Each blade of a drone's rotor is free to flap a few degrees, once a turn at 1,210 rpm, about a level hinge pin. The pin is held tight in the 16 mm wide eye of the blade's spindle, and turns in two needle rollers of 8 mm bore and 10 mm width, without inner rings. From the pin's middle, the rollers lie between 8.3 and 18.3 mm to each side, and the hub's outer faces are at 18.5 mm with a 0.5 mm shim on each. Blade pull and drive together put up to 1.2 kN on each roller bearing. On one side a control joint moves past, no nearer than 23.5 mm from the middle. The pin must not wander endways. We make 360 a year.

With no inner rings, the needles run on the pin itself, so its surface must be as hard as a bearing race. I turn it from 16MnCr5, case-harden it 0.5 mm deep to 60 HRC and grind it to 7.99 mm. The core stays tough for the bending.

Each end carries 1.2 kN at 13.3 mm from the middle, and half the eye's load acts at 4 mm, so the moment is 1,200 × 9.3 = 11 N m. With a 4 mm bore the section modulus is 47 mm³, which gives about 240 MPa. The bore takes out a quarter of the mass for 6% of the strength.

Grooves of 7.6 mm diameter start 19 mm from the middle, right outside the shims, and take a circlip at each end. The hardened length stops there, so the grooves and ends stay soft. At 42 mm overall, the pin ends 2.5 mm short of the control joint.

The part in CadQuery (millimetres):

```python
"""Flap pin. Hardened and ground, as the inner race of both needle bearings. A circlip at each end keeps it in the hub."""

import cadquery as cq

HUB_HALF = 18.5
FLAP_PIN, FLAP_SHIM, CIRCLIP = (8, 42, 4), (14, 0.5), (7.6, 0.9, 0.8)  # diameter, length and bore; a DIN 988 shim; groove, its width and the ring of a DIN 471 circlip

FLAP_GROOVE = HUB_HALF + FLAP_SHIM[1]

(d, length, bore), (groove, width, _) = FLAP_PIN, CIRCLIP
r = d / 2 - 0.005

pin = (
    cq.Workplane("XY")
    .cylinder(length, r)
    .faces("|Z")
    .edges()
    .chamfer(0.4)
    .faces(">Z")
    .workplane()
    .hole(bore)
)
ring = cq.Workplane("XY").workplane(offset=FLAP_GROOVE).circle(d).circle(groove / 2).extrude(width)

result = pin.cut(ring).cut(ring.mirror("XY"))
```
